Between a small motor's lower bearing and the E-clip on its shaft there is a gap that varies from motor to motor, 0.20 to 0.46 mm. This part fills it and passes the propeller's pull from clip to bearing. End play must come out at 0.02 to 0.07 mm, or the rotor rattles. Every motor's gap is gauged before fitting. Draw the part for a gap of 0.29 mm, and say how the others are covered.

From the shaft's axis outward: the shaft is 1.495 mm across, and the bearing's inner ring runs from 1.5 to 2.2 mm diameter. Its fixed shield begins at 2.24 mm, sunk 0.12 mm below the ring's face. The clip is 3.0 mm across.

The pull is 2.5 N in flight at up to 63,000 rpm, and 20 N when a propeller is taken off. One per motor, 50,000 motors a year.

The allowed play is a band 0.05 mm wide and the gap varies by 0.26 mm, so one thickness cannot serve. Six grades in steps of 0.05 mm, from 0.15 to 0.40 mm, would cover it only if every washer were exactly to size, as the step uses up the whole band. In a 0.27 mm gap, a 0.25 mm washer that is 0.01 mm too thick leaves 0.01 mm of play, and a 0.20 mm one that is 0.01 mm too thin leaves 0.08 mm. So there are nine grades in steps of 0.03 mm, from 0.16 to 0.40 mm, with this washer as the fourth. Each serves the gaps 0.03 to 0.06 mm wider than itself, which covers 0.19 to 0.46 mm in all. Strip and gauge together may then err by 0.01 mm either way. This one is 0.25 mm and leaves 0.04 mm in a 0.29 mm gap.

Each grade is stamped from brass C260 strip of its own thickness, then tumbled until no burr stands on its faces, as a burr would take up end play. So the strip sets the accuracy and one die makes all the grades.

The bore is 1.55 mm, 0.03 mm a side over the shaft, so the washer drops on freely. The outside is 2.3 mm, just past the edge of the inner ring. It reaches slightly over the shield, but that lies 0.12 mm deeper. The wider clip is held off the shield by the washer's thickness.

Contact with the ring is π/4 × (2.2² - 1.55²) = 1.9 mm², so a 20 N pull makes about 10 MPa, which brass takes easily.

The model, in OpenSCAD:

```openscad
// Thrust washer. Passes the clip's load to the inner ring, clear of the shield; its grade sets the end play.

$fn = 96;

washer_grades = [0.16, 0.19, 0.22, 0.25, 0.28, 0.31, 0.34, 0.37, 0.4];  // this step leaves strip and gauge 0.01 of error either way
washer_bore = 1.55;
washer_d = 2.3;
washer_t = washer_grades[3];

module washer() {
    linear_extrude(washer_t)
        difference() {
            circle(d = washer_d);
            circle(d = washer_bore);
        }
}

washer();
```
